The outer side of a label reel has to come off by hand, without tools, whenever a new roll goes on. Please design that side.

The reel turns slowly about a level axis. Its core is 76 mm across, and on the open side it ends in a flat face with a spigot 25.8 mm across and 3 mm long. Three magnets, 12 mm across, lie flush in that face on a 56 mm circle. They are the only thing that may hold the piece.

Rolls are 14 mm wide and up to 330 mm across. The tape must not slip off sideways, and the operator must see from the door how much is left. Six a year, indoors, handled daily.

The magnets decide the material: it has to be steel, here DC01 sheet. At 1.5 mm the disc weighs about 1.1 kg, light enough for one hand.

It is 370 mm across, so its rim stands 20 mm beyond a full roll all round. The 26 mm centre hole runs on the 25.8 mm spigot. The spigot carries the weight, and the magnets only have to hold the disc against the core. No screw holes are needed.

Four windows run from 40 to 165 mm radius and widen outward from 18.5 to 37 mm. They show the roll's edge as it shrinks from 330 to 80 mm across, and on an empty reel a finger can pull there. Their corners have a 3 mm radius. Shorter windows, from 78 to 144 mm radius, wouldn't show enough: the first 25% of a full roll's tape and the last 18% would run off with no edge in view. The inner ends lie 2 mm outside the core, so the disc still covers its whole face and the magnets.

The whole shape is flat, so it is laser-cut and then painted. Hands grip the rim and the windows every day, and the laser leaves sharp edges, so all the cut edges are broken by 0.3 mm before painting. The centre hole is masked: paint 0.06 to 0.1 mm thick on its wall would take 0.12 to 0.2 mm of its 0.2 mm play on the spigot.

The model, in CadQuery:

```python
"""Supply cover."""

import cadquery as cq

SUPPLY_D = 370
REEL_COVER = 1.5
WINDOW = (40, 165)  # radii, from just outside the core to the edge of a full roll
EDGE_BREAK = 0.3  # on the cut edges, which a hand meets


def reel_disc(d, thick):
    """Four windows show how much tape is left."""
    near, far = WINDOW
    disc = cq.Workplane("XY").circle(d / 2).circle(26 / 2).extrude(thick)
    window = (
        cq.Workplane("XY")
        .polyline([(near, -0.025 * d), (far, -0.05 * d), (far, 0.05 * d), (near, 0.025 * d)])
        .close()
        .extrude(thick)
        .edges("|Z")
        .fillet(3)
    )
    for angle in range(0, 360, 90):
        disc = disc.cut(window.rotate((0, 0, 0), (0, 0, 1), angle))
    return disc.faces("|Z").edges().chamfer(EDGE_BREAK)


result = reel_disc(SUPPLY_D, REEL_COVER)
```
